- Closes the right-hand wheel gears of a toy and carries the outer end of their shafts.
- Datum: wheel axle; x back, z up, y outward from the toy's centre plane (mm).
- Motor plate: flat face at y 14.2.
- Body shell: presses at y 26.5 with 4.5 pegs, 3.5 long, at (-5.5, 26) and (19.3, 34.3). The screws through the motor plate, 2.2, lie on the same two axes.
- Gear shafts: 2 mm, ending at y 25, at (0, 11.5) and (6.9, 20.7). Gears 19 across must be held endwise: the first ends at y 23.3, the second at 20.4.
- Motor pinion, also inside: 6.3 across, at (18.4, 21.5), ending at y 18.5; its 2 mm shaft ends at y 22.
- Axle: 2.5, turning at 171 rpm, with a 19 mm gear whose hub ends at y 24.6.
- A round trough of the belly, 10 mm inside radius about the axle, closes the gears from below.
- Load: a 50 N press on the centre line of the toy's back puts up to 52 N on the axle here.
- Greased; 100,000 a year.

A shallow moulded ABS box does it, with 1.4 mm sides and a 1.6 mm floor that is also the axle's bearing. In running the axle presses lightly. Under the 50 N press it bears with 52 / (2.5 x 1.6) = 13 MPa, which ABS takes standing still.

Two bosses inside receive the gear shafts in blind holes and stop 0.12 mm short of the gears, so they set the end play without washers.

The screws sit deep, in wells that reach almost to the motor plate. That leaves the mouths of the wells free for the body's pegs: one pair of holes both closes the gearbox and locates it in the toy.

The axle gear hangs below the box's outline, so I cut a round notch there and let the belly's trough finish the enclosure. Its edge leans 3°, because mould steel shuts on steel along it. All other features draw along the shafts.

The model, in build123d:

```python
"""Gear cover right. The origin lies on the toy's centre plane, 107 ahead of the wheel axle and 16 below it; X runs back, Y outward, Z up."""

import math
from build123d import *

WALL, RIB = 1.6, 1.4  # shell wall, rib at its free edge
DRAFT = 0.7
SHUT_DRAFT = 3
CORNER, ROOT_R = 0.8, 0.5  # radii in the inside corners of walls, and at the roots of ribs and bosses
END_PLAY = 0.12
CLEAR = 2.4
WELL = 4.6
BOSS = 4.4
PIN_SLIP = 2.05
SHAFT_RUN = 2.6
SIDE = Plane.XZ  # sketch plane: x, z, and height toward -Y; the cover is drawn on the left side and mirrored to the right at the end
MODULE = 0.5
PINION = 10
WHEEL_TEETH = 36
WHEEL_FACE, PINION_FACE, GEAR_STEP = 2.4, 3.2, 2.9
STAGE = MODULE * (PINION + WHEEL_TEETH) / 2
MOTOR_L = 25


def toward(point, length, angle):
    return point[0] + length * math.cos(math.radians(angle)), point[1] + length * math.sin(math.radians(angle))


AXLE = (107, 16)
TROUGH_R = 11.6
SECOND_GEAR = toward(AXLE, STAGE, 90)
FIRST_ANGLE = 53
FIRST_GEAR = toward(SECOND_GEAR, STAGE, FIRST_ANGLE)
PLATE_Y = MOTOR_L / 2 + 0.1
PLATE_OUT, GEAR_Y, COVER_Y, GEAR_PIN_L = PLATE_Y + WALL, 14.8, 26.5, 50
GEARBOX = [(104.8, 11.5), (111.5, 11.5), (118.3, 24), (133.5, 31), (133.2, 56.9), (108.5, 56.9), (95.3, 45), (95.3, 25)]
GEARBOX_SCREWS = [(101.5, 42), (126.3, 50.3)]


def side_at(x, z, h=0):
    return Vector(x, -h, z)


def rod(start, end, d):
    start, end = Vector(start), Vector(end)
    return Solid.make_cylinder(d / 2, (end - start).length, Plane(start, z_dir=end - start))


def peg(root, tip, d, draft=DRAFT):
    """A boss or a cored hole, d across at its tip and wider toward its root."""
    root, tip = Vector(root), Vector(tip)
    length = (tip - root).length
    return Solid.make_cone(d / 2 + length * math.tan(math.radians(draft)), d / 2, length, Plane(root, z_dir=tip - root))


def grown(points, by):
    """The corners of an outline, moved outward."""
    p = [Vector(q[0], q[1]) for q in points]
    turn = math.copysign(1, sum(a.cross(b).Z for a, b in zip(p, p[1:] + p[:1])))
    normals = [(b - a).normalized().cross(Vector(0, 0, turn)) for a, b in zip(p, p[1:] + p[:1])]
    return [q + (a + b) * (by / (1 + a.dot(b))) for q, a, b in zip(p, normals[-1:] + normals, normals)]


def prism(plane, points, start, end, draft=0.0):
    """An outline at height start, drawn to height end; a positive draft narrows it on the way."""
    low = [Vector(p[0], p[1], start) if isinstance(p, tuple) else p + Vector(0, 0, start) for p in points]
    if not draft:
        return plane * Solid.extrude(Face(Wire.make_polygon(low)), (0, 0, end - start))
    high = [p + Vector(0, 0, end) for p in grown([tuple(p) for p in low], -abs(end - start) * math.tan(math.radians(draft)))]
    sides = [(low[k - 1], low[k], high[k], high[k - 1]) for k in range(len(low))]
    return plane * Solid(Shell([Face(Wire.make_polygon(corners)) for corners in (low, high, *sides)])).fix()


def box(plane, u, v, start, end, draft=0.0):
    return prism(plane, [(u[0], v[0]), (u[1], v[0]), (u[1], v[1]), (u[0], v[1])], start, end, draft)


def footed(feature, floor, r=ROOT_R):
    """A wall, rib or boss with a radius at its root; it stands on the plane floor, on the side that this faces."""
    plate = box(floor, about(0, 600), about(0, 600), 0, -1)
    joined = plate + feature
    roots = joined.edges().filter_by(lambda edge: all(abs(floor.to_local_coords(edge @ t).Z) < 0.001 for t in (0, 0.5, 1)) and edge.length < 500)
    return joined.fillet(r, roots) - plate


def about(middle, size):
    return middle - size / 2, middle + size / 2


def gearbox_outline(grow=0.0):
    with BuildSketch() as outline:
        Polygon(*grown(GEARBOX, grow), align=None)
        fillet(outline.vertices(), 4 + grow)
    return outline.sketch


def cover_wells(wall=0.0):
    return [peg(side_at(*p, COVER_Y), side_at(*p, PLATE_OUT + WALL * (1 - wall / RIB)), WELL - 0.1 + 2 * wall) for p in GEARBOX_SCREWS]


def gearbox_case(grow=0.0, floor=0.0):
    return extrude(SIDE.offset(PLATE_OUT) * gearbox_outline(0.2 + grow), COVER_Y - PLATE_OUT - floor, dir=(0, -1, 0), taper=DRAFT)


def axle_notch(grow=0.0):
    """Where the axle gear dips out of its cover into the trough."""
    return peg(side_at(*AXLE, PLATE_OUT), side_at(*AXLE, COVER_Y - WALL + grow), 2 * (TROUGH_R - WALL + grow), SHUT_DRAFT)


side = 1

case, room, floor = gearbox_case(), gearbox_case(-RIB, WALL), Plane(side_at(0, 0, COVER_Y - WALL), z_dir=(0, 1, 0))
room = room.fillet(CORNER, room.edges().group_by(Axis.Y)[0])
with BuildPart() as cover:
    add(case)
    add([room, axle_notch()], mode=Mode.SUBTRACT)
    gear_end = GEAR_Y + WHEEL_FACE + PINION_FACE + END_PLAY
    bosses = [peg(side_at(*p, COVER_Y - 1), side_at(*p, end), BOSS + 0.4) for p, end in ((FIRST_GEAR, gear_end), (SECOND_GEAR, gear_end + GEAR_STEP))]
    add([footed(boss, floor) for boss in (*cover_wells(RIB), *bosses)])
    holes = [*cover_wells(), *(rod(side_at(*p), side_at(*p, COVER_Y), CLEAR) for p in GEARBOX_SCREWS), rod(side_at(*AXLE), side_at(*AXLE, COVER_Y), SHAFT_RUN)]
    add([*holes, *(rod(side_at(*p), side_at(*p, GEAR_PIN_L / 2 + 0.3), PIN_SLIP) for p in (FIRST_GEAR, SECOND_GEAR))], mode=Mode.SUBTRACT)
    if side > 0:
        mirror(about=SIDE, mode=Mode.REPLACE)

result = cover.part
```
